Inside a robot's connection box, three panel sockets receive the plugs of the floor cable. They need a common mount that a fitter can reach through a window. Positions are from the box's centre, x across and y up.

- Supports: two hexagonal posts, 10 mm across flats, with M6 threads in their ends, at x −59 and −37, y 66.
- Sockets: bodies 15 × 38, 12 × 29 and 9 × 21 mm. Each is pushed in from behind up to a collar 1.5 mm wider all round; ears snap over a 2 mm thick edge.
- Window: x −72 to 28, y −76 to 76.
- An earth stud at x 0, y 66 takes an M6 nut, and its socket wrench must pass.
- Plugging in: up to 60 N on the largest socket.
- Clean, dry air. 200 a year.

The sockets' ears call for a 2 mm edge, so the mount is a flat 2 mm sheet of S235, laser-cut and zinc-plated. No bends are needed.

The openings are 0.2 mm larger than the socket bodies in each direction. The largest socket sits below the posts, because it takes the hardest push. There, 60 N acts 28 mm below the screws. Across the row of screw holes about 32 mm of metal remains, so the stress is 60 × 28/(32 × 2²/6) = 79 MPa, well below yield.

The other two follow to the right in order of size, with 14 to 15 mm between openings, room for the collars and for gripping a plug.

The top edge slopes down to the right. It passes about 9 mm from the earth stud's centre, so a socket wrench for the M6 nut goes by. The whole outline lies inside the window and can be lifted out through it.

CAD program (CadQuery, mm):

```python
"""Socket plate."""

import math
import cadquery as cq

CLEAR = {3: 3.4, 4: 4.5, 5: 5.5, 6: 6.6, 8: 9, 10: 11, 12: 13.5, 16: 17.5}


def polar(r, angle, x=0, y=0):
    return x + r * math.cos(math.radians(angle)), y + r * math.sin(math.radians(angle))


def outline(rounds):
    """An outline is a list of circles (x, y, r), anticlockwise, joined by tangents."""
    leave = [math.degrees(math.atan2(b[1] - a[1], b[0] - a[0]) - math.acos((a[2] - b[2]) / math.dist(a[:2], b[:2]))) for a, b in zip(rounds, [*rounds[1:], rounds[0]])]
    wire = cq.Workplane("XY")
    for k, (x, y, r) in enumerate(rounds):
        first = leave[k - 1]
        sweep = (leave[k] - first) % 360
        start, middle, end = [polar(r, first + sweep * t, x, y) for t in (0, 0.5, 1)]
        wire = wire.lineTo(*start) if k else wire.moveTo(*start)
        wire = wire.threePointArc(middle, end)
    return wire.close()


SOCKET_PLATE = [(-62, 18, 4), (8, 22, 4), (8, 47, 4), (-36, 67, 6), (-60, 67, 6)]
SOCKET_POSTS = [(-59, 66), (-37, 66)]
SOCKET_SHEET = 2
SOCKET_PLAY = 0.1

# plug, x, y, width, length
POWER_SOCKETS = {"Arm socket": ("Mega-Fit 2x6", -52, 38, 15, 38), "Wrist socket": ("Mini-Fit 2x6", -24, 36, 12, 29), "Brake socket": ("Micro-Fit 2x6", 2, 35, 9, 21)}

plate = (
    outline(SOCKET_PLATE)
    .extrude(SOCKET_SHEET)
    .pushPoints(SOCKET_POSTS)
    .circle(CLEAR[6] / 2)
    .cutBlind(SOCKET_SHEET)
)
for plug, x, y, width, length in POWER_SOCKETS.values():
    plate = (
        plate.pushPoints([(x, y)])
        .rect(width + 2 * SOCKET_PLAY, length + 2 * SOCKET_PLAY)
        .cutBlind(SOCKET_SHEET)
    )

result = plate
```
